A drone's battery, 66 x 210 mm underneath and 1.95 kg, is strapped to a 2 mm deck and must not creep fore or aft, even at 3 g. This piece is fixed under the battery and fills the 4 mm between it and the deck; from the battery's centre, y aft, the deck has slots at y −93 and 55, each 16.6 mm across the aircraft and 6.6 mm along it. Screw heads 5.7 mm wide and 1.65 mm high stand on the deck at 0, 11, 20, 31 and 33 mm to either side of the centre line, crews change batteries in the field by hand, and 80 pieces are needed a year.

The strap holds the battery down; the shoe only has to place it. Two keys of 16 x 6 mm drop into the slots with 0.3 mm of play all round. They reach 4 mm down, through the deck, and their lower edges are chamfered 1 mm so that they find the slots by feel. At 3 g the battery pushes with 57 N, which is under 1 MPa in the shear of one key.

The screw heads decide the rest. A 2 mm sheet, 62 x 206 mm, is bonded to the battery, and two rails 3 mm wide and 2 mm high carry it 25.5 mm to each side. There they pass between the rows of heads, which keep 0.35 mm below the sheet.

Two windows save material and leave plenty of area for bonding. Printed PA12 forms sheet, rails and keys together without a mould.

CAD program (FreeCAD, mm):

```python
"""Pack shoe. Bonded under a pack. Its rails stand between the heads of the deck's screws, and its keys in the deck."""

import FreeCAD as App
import Part
from FreeCAD import Vector

PACK = (66, 210, 72)
PACK_Y = 21
SHOE_H, SHOE_RAIL_X, SHOE_RAIL_W = 4, 25.5, 3
SHOE_KEYS = (-72, 76)
SHOE_KEY = (16, 6, 4)


def rounded_plate(w, l, h, r, y, z):
    """A plate with round corners, centred on x = 0 and y, that stands on z."""
    box = Part.makeBox(w, l, h, Vector(-w / 2, y - l / 2, z))
    return box.makeFillet(r, [e for e in box.Edges if e.BoundBox.ZLength > h / 2])


def slot(l, w, h, y, z):
    """A bar with round ends along x, centred on x = 0 and y, that stands on z."""
    r, c = w / 2, (l - w) / 2
    a, b = Vector(-c, y - r, z), Vector(c, y - r, z)
    d, e = Vector(c, y + r, z), Vector(-c, y + r, z)
    wire = Part.Wire([
        Part.LineSegment(a, b).toShape(),
        Part.Arc(b, Vector(c + r, y, z), d).toShape(),
        Part.LineSegment(d, e).toShape(),
        Part.Arc(e, Vector(-c - r, y, z), a).toShape(),
    ])
    return Part.Face(wire).extrude(Vector(0, 0, h))


width, length, (key_l, key_w, key_depth) = PACK[0] - 4, PACK[1] - 4, SHOE_KEY
part = rounded_plate(width, length, SHOE_H / 2, 3, 0, SHOE_H / 2)
for y in (-52, 12):
    part = part.cut(rounded_plate(width - 24, 54, SHOE_H / 2, 6, y, SHOE_H / 2))

rails = [
    Part.makeBox(SHOE_RAIL_W, length - 6, SHOE_H / 2, Vector(x - SHOE_RAIL_W / 2, -(length - 6) / 2, 0))
    for x in (-SHOE_RAIL_X, SHOE_RAIL_X)
]
keys = [slot(key_l, key_w, key_depth + SHOE_H / 2, y - PACK_Y, -key_depth) for y in SHOE_KEYS]
part = part.multiFuse(rails + keys).removeSplitter()
part = part.makeChamfer(1, [e for e in part.Edges if abs(e.CenterOfMass.z + key_depth) < 0.01])

result = part
Part.show(result)
```
